Cover under a toy's battery tray.

- Datum: the tray's lower face z = 0, up positive; middle of the four cells x = y = 0; front is −y; mm.
- Tray: 59.4 wide, opening y −32 to 32. A front lip begins at y −33 and reaches down to z −1.5.
- Two notches in the tray's front wall, 14.4 wide at x ±16 and open up to z 2.2, lead to a ledge at z 0, from y −33.9 forward. The wall beyond is at y −38.4.
- Brass M2.5 insert at (0, 38.3), mouth z 3.
- The tray ends at y 33.4. Behind it the toy's floor, z 1.5 to 3.1, has a slot 10 wide in the middle, open to y 46.8.
- Screw: M2.5 × 8 with a 1.7 neck, 4.8 long, under a head 5 across and 2.1 high. It must stay in the opened cover (EN IEC 62115).
- Four cells, 92 g together, fall on the cover when the toy drops 0.85 m.
- Ground: z −17; keep 10 clear.
- 50,000 a year.

A drop throws all four cells onto this piece, and a flat lid would bow out of its seat. I make it a pan, 4.5 mm deep, with a 1.5 mm bottom and six ribs running front to back, between tabs and screw. That leaves 12.5 mm to the ground. ABS moulds it with steep 8° sides.

Two tabs, 14 mm wide and 2 mm thick, lap the ledge by 3.9 mm. The cover goes in 4.2 mm to the rear and slides forward, and one screw then keeps it there.

The screw passes a 2.0 mm hole: wider than its neck, narrower than its thread. The thread is 3.2 mm long and backs into a tube 3.6 mm long above that hole, so the screw comes free of the insert but not of the cover. Its head lies in a recess, clear of the floor.

CAD program (CadQuery, mm):

```python
"""Battery cover."""

import math
import cadquery as cq

WALL, SKIN, RIB = 1.6, 1.8, 1.2
DRAFT, CORE_DRAFT = 1.0, 0.6
PLAY = 0.2
WELL_D = 5.8
CELL_L = 50.3
CELL_PITCH = 16
CELL_SPRING_L = 4.4
CONTACT_T = 0.4
DIMPLE_H = 0.6
CONTACT_X = (CELL_L + CELL_SPRING_L + DIMPLE_H) / 2
BAY_X, BAY_Y = CONTACT_X + CONTACT_T, 2 * CELL_PITCH
PACK_X = BAY_X + SKIN
PACK_END = BAY_Y + WALL
PACK_SCREWS = [(0, -36.3), (0, 38.3)]
DOOR_T, DOOR_DEEP, DOOR_DRAFT, DOOR_RIBS = 1.5, 4.5, 8, (-21, -12.5, -4, 4, 12.5, 21)  # a ribbed pan, which takes the cells in a drop
DOOR_TABS = (-16, 16)
DOOR_TAB_W = 14
DOOR_TAB_T = 2
DOOR_TAB_END = -37.8
COVER_SCREW_D = 2.5
COVER_HOLE = 2
COVER_SEAT = -1.9
COVER_FLOOR = 1.3
DOOR_CUP = 3


def slope(angle):
    return math.tan(math.radians(angle))


def drafted(x, y0, y1, corner, depth):
    """A block from -x to x with rounded corners, which narrows from z = 0 down to its depth."""
    plan = cq.Sketch().rect(2 * x, y1 - y0).vertices().fillet(corner)
    return (
        cq.Workplane("XY", origin=(0, (y0 + y1) / 2, 0))
        .placeSketch(plan)
        .extrude(-depth, taper=DOOR_DRAFT)
    )


def door_pan(inset=0.0):
    """The cover's body with the nose for its screw, or with inset the room in them."""
    rear = PACK_SCREWS[1][1]
    depth = DOOR_DEEP - DOOR_T if inset else DOOR_DEEP
    pan = drafted(PACK_X - PLAY - inset, -BAY_Y - 0.8 + inset, PACK_END - inset, 3.5 - inset, depth)
    if inset:
        nose = drafted(2.8, 0, rear - WELL_D / 2 - RIB, 1, depth)
    else:
        nose = (
            cq.Workplane("XY", origin=(0, rear - 4, 0))
            .slot2D(8 + 10.4, 10.4, 90)
            .extrude(-depth, taper=DOOR_DRAFT)
        )
    return pan.union(nose)


def turned(points):
    """A side outline (radius, z) revolved about the cover's screw."""
    return (
        cq.Workplane("XZ", origin=(*PACK_SCREWS[1], 0))
        .polyline(points)
        .close()
        .revolve(360, (0, 0, 0), (0, 1, 0))
    )


top = DOOR_TAB_T + 0.05
part = door_pan().cut(door_pan(WALL))

rib_h = DOOR_DEEP - 1
rib_foot = RIB / 2 + rib_h * slope(DRAFT)
rib_room = door_pan(WALL / 2)
for x in DOOR_RIBS:
    rib = (
        cq.Workplane("XZ", origin=(x, PACK_END, 0))
        .polyline([(-RIB / 2, 0), (RIB / 2, 0), (rib_foot, -rib_h), (-rib_foot, -rib_h)])
        .close()
        .extrude(PACK_END + BAY_Y + 1)
    )
    part = part.union(rib.intersect(rib_room))

cup = [(0, 0), (WELL_D / 2 + DOOR_CUP * slope(DRAFT), 0), (WELL_D / 2, DOOR_CUP), (0, DOOR_CUP)]
part = part.union(turned(cup))

# The room that the captive screw's thread backs into, its hole and the well for its head.
tube_z = COVER_SEAT + COVER_FLOOR
tube_r = (COVER_SCREW_D + 0.6) / 2
bore = [
    (0, DOOR_CUP),
    (tube_r + (DOOR_CUP - tube_z) * slope(DRAFT), DOOR_CUP),
    (tube_r, tube_z),
    (COVER_HOLE / 2, tube_z),
    (COVER_HOLE / 2, COVER_SEAT),
    (WELL_D / 2, COVER_SEAT),
    (WELL_D / 2 + DOOR_DEEP * slope(CORE_DRAFT), COVER_SEAT - DOOR_DEEP),
    (0, COVER_SEAT - DOOR_DEEP),
]
part = part.cut(turned(bore))

tab = [(-BAY_Y + 0.8, 0), (-BAY_Y + 0.7, 0.8), (-BAY_Y - 1.3, top), (DOOR_TAB_END, top), (DOOR_TAB_END, 0.45), (DOOR_TAB_END + 0.8, 0.05), (-BAY_Y - 0.8, 0.05), (-BAY_Y - 0.8, 0)]
for x in DOOR_TABS:
    part = part.union(
        cq.Workplane("YZ", origin=(x, 0, 0)).polyline(tab).close().extrude(DOOR_TAB_W / 2, both=True)
    )

result = part
```
